- Needed: 200,000 a year, to close the underside of a small indoor servo over its circuit board.
- Datum: the servo's base, z = 0; x from the body's middle.
- Middle case above: outline 41.3 x 20.7 mm at z 7.8, corners 2.5 mm round, with a recess 39.7 x 19.1 mm and 0.7 deep for location. Pilot holes for 2 x 14 screws (head 3.2 x 1.2) at (±17.9, ±7.5), floor at z 16.4.
- Board, 36.8 x 16.6 x 1 mm, underside at z 3, small parts facing down. It is soldered to the motor at x 8.05; the -x end is free and needs support.
- Motor's rear bearing, 4.5 mm across, ends at z 2.5. A knock on the shaft must not load the solder joints.
- Soft cable boot through the -x wall, centre z 6.2: neck 5.6 x 3.6 mm and 1.65 long, flange 7.2 x 5.2 mm inside. It must be gripped, and its flange pushes the board down.

The cover needs stiffness at its screws and a close fit at the seam. I mould it in PA6-GF30 in a plain two-plate tool, with a 1.2 mm floor and a lip that enters the recess with 0.05 mm of play a side.

The corners are stepped 1.7 mm deep. That keeps the 1.2 mm screw heads from standing out of the base and puts the tips at z 15.7, short of the pilot floors. Inside, the corner columns widen near the steps so that material stays under the heads.

A hollow post rises to z 2.2, 0.3 mm below the motor's rear bearing. A knock closes that gap and goes into the cover before the solder joints move far. Two thin rests at z 3 carry the board's free end beneath the boot's flange.

The notch in the end wall is 3.2 mm high and 5.0 wide at its foot, smaller than the boot's neck by 0.4 and 0.6 mm, so closing the case squeezes it. The notch is open at the top and moulds without a slide.

The part in build123d (millimetres):

```python
"""Bottom cover."""

from math import radians, tan
from build123d import *

case_l = 41.3
case_w = 20.7
corner_r = 2.5
base_edge_r = 0.5
seam_low = 7.8
seam_gap = 0.1
wall, inside_r = 1.2, 0.4
cover_draft = 1
shut_draft = 3
skirt, lip_h, lip_w, lip_play = 0.8, 0.7, 0.8, 0.05  # rebates that locate the three case parts
step_h, step_r = 1.7, 1.8
screw_x = 17.9
screw_y = 7.5
case_screw_d = 2
screw_play = 0.2
column_r = 2
mesh_1 = (0.3, 7.65, (9, 0.35, 3.48), (42, -0.35, 13))
mesh_4 = (0.6, 10.6, (8, 0.5, 6.44), (26, 0.25, 17.2))
out_x = -10.2
mid_x = out_x + mesh_4[1]
motor_x = mid_x + mesh_1[1]
board_t = 1
board_z = 3
board_top = board_z + board_t
ledge_r, ledge_gap, rest_x, rest_y = 3.2, 0.3, -17.2, 3.1
motor_tail_h = 1.5
backing_d, backing_bore = 4.4, 2.6
boot_neck_l = 1.65
notch_w, notch_h = 5, 3.2  # the closed case squeezes the boot's neck
corners = [(sx * screw_x, sy * screw_y) for sx in (-1, 1) for sy in (-1, 1)]
UP = (Align.CENTER, Align.CENTER, Align.MIN)


def level(z, x=0):
    return Plane((x, 0, z))


def drafted(sketch, height, angle):
    """A level sketch extruded up or down by height, narrowing by angle on its way (widening, if negative)."""
    solids = []
    for face in sketch.faces():
        pull = Vector(0, 0, height)
        prism = Solid.extrude(face, pull)
        sides = [f for f in prism.faces() if abs(f.normal_at().Z) < 0.5]
        solids.append(prism.draft(sides, Plane(face.center(), z_dir=pull), angle))
    return solids


def edges_at(builder, z):
    """The edges that lie level at height z."""
    return builder.edges().filter_by(Plane.XY).filter_by_position(Axis.Z, z - 0.001, z + 0.001)


def plan(inset, z):
    """The case's outline, set in from its widest."""
    with BuildSketch(level(z)) as sketch:
        RectangleRounded(case_l - 2 * inset, case_w - 2 * inset, max(corner_r - inset, 0.6))
    return sketch.sketch


def corner_blocks(radius, z):
    """Four blocks that fill the corners, each rounded about its screw."""
    with BuildSketch(level(z)) as sketch:
        with GridLocations(2 * (screw_x + 4), 2 * (screw_y + 4), 2, 2):
            RectangleRounded(2 * (radius + 4), 2 * (radius + 4), radius)
    return sketch.sketch


def room_plan(inset, radius, z):
    """The room inside the walls and the four corner columns."""
    with BuildSketch(level(z)) as sketch:
        Rectangle(case_l - 2 * inset, case_w - 2 * inset)
        add(corner_blocks(radius, 0), mode=Mode.SUBTRACT)
        fillet([v for v in sketch.vertices() if abs(v.X) > case_l / 2 - inset - 0.01 or abs(v.Y) > case_w / 2 - inset - 0.01], 2 * inside_r)
    return sketch.sketch


def profile(points, x=0):
    """A half section of (radius, height) points about the upright axis at x."""
    with BuildSketch(Plane((x, 0, 0), x_dir=(1, 0, 0), z_dir=(0, -1, 0))) as sketch:
        Polygon(*points, align=None)
    return sketch.sketch


def upright(x):
    return Axis((x, 0, 0), (0, 0, 1))


def boot_notch(x_out):
    """The notch for the boot's neck, from inside the cover's wall out to x_out."""
    with BuildSketch(level(seam_low - notch_h, x_out)) as sketch:
        Rectangle(-case_l / 2 + boot_neck_l + 0.5 - x_out, notch_w, align=(Align.MIN, Align.CENTER))
    return sketch.sketch


shoulder, rim, inset = seam_low - seam_gap, seam_low + lip_h, skirt + lip_play + lip_w - 0.1
ledge_z, backing_top = board_z - ledge_gap, board_top - motor_tail_h - ledge_gap
with BuildPart() as cover:
    add(drafted(plan(0, shoulder), -shoulder, cover_draft))
    fillet(edges_at(cover, 0), base_edge_r)
    add(drafted(corner_blocks(step_r, step_h), -step_h, -shut_draft), mode=Mode.SUBTRACT)
    add(drafted(plan(skirt + lip_play, shoulder), rim - shoulder, cover_draft))
    chamfer(cover.edges().group_by(Axis.Z)[-1], 0.2)
    # The room has a lead-in for the board and the boot, and steps in over the corner screws
    add(drafted(room_plan(inset, column_r, rim), ledge_z - rim, cover_draft), mode=Mode.SUBTRACT)
    chamfer(cover.faces().sort_by(Axis.Z)[-1].inner_wires()[0].edges(), 0.2)
    add(drafted(room_plan(inset + (rim - ledge_z) * tan(radians(cover_draft)), ledge_r, ledge_z), wall - ledge_z, cover_draft), mode=Mode.SUBTRACT)
    # A hollow post backs the motor's rear bearing, so that a knock does not load its solder tabs
    flare = (backing_top - wall) * tan(radians(cover_draft))
    revolve(profile([(backing_bore / 2 - flare, wall), (backing_d / 2 + flare, wall), (backing_d / 2, backing_top), (backing_bore / 2, backing_top)], motor_x), upright(motor_x))
    fillet(edges_at(cover, wall), inside_r)
    # Two rests carry the board under the boot's flange
    with BuildSketch(level(board_z, rest_x), mode=Mode.PRIVATE) as outline:
        with GridLocations(0, 2 * rest_y, 1, 2):
            Rectangle(case_l / 2 + rest_x - wall, skirt, align=(Align.MAX, Align.CENTER))
    add(drafted(outline.sketch, wall - board_z, -cover_draft))
    add(drafted(boot_notch(-case_l / 2 - 1), notch_h + lip_h, -shut_draft), mode=Mode.SUBTRACT)
    with Locations(*[(x, y, step_h) for x, y in corners]):
        Cone((case_screw_d + screw_play) / 2, (case_screw_d + screw_play) / 2 + 0.08, rim - step_h, align=UP, mode=Mode.SUBTRACT)

result = cover.part
```
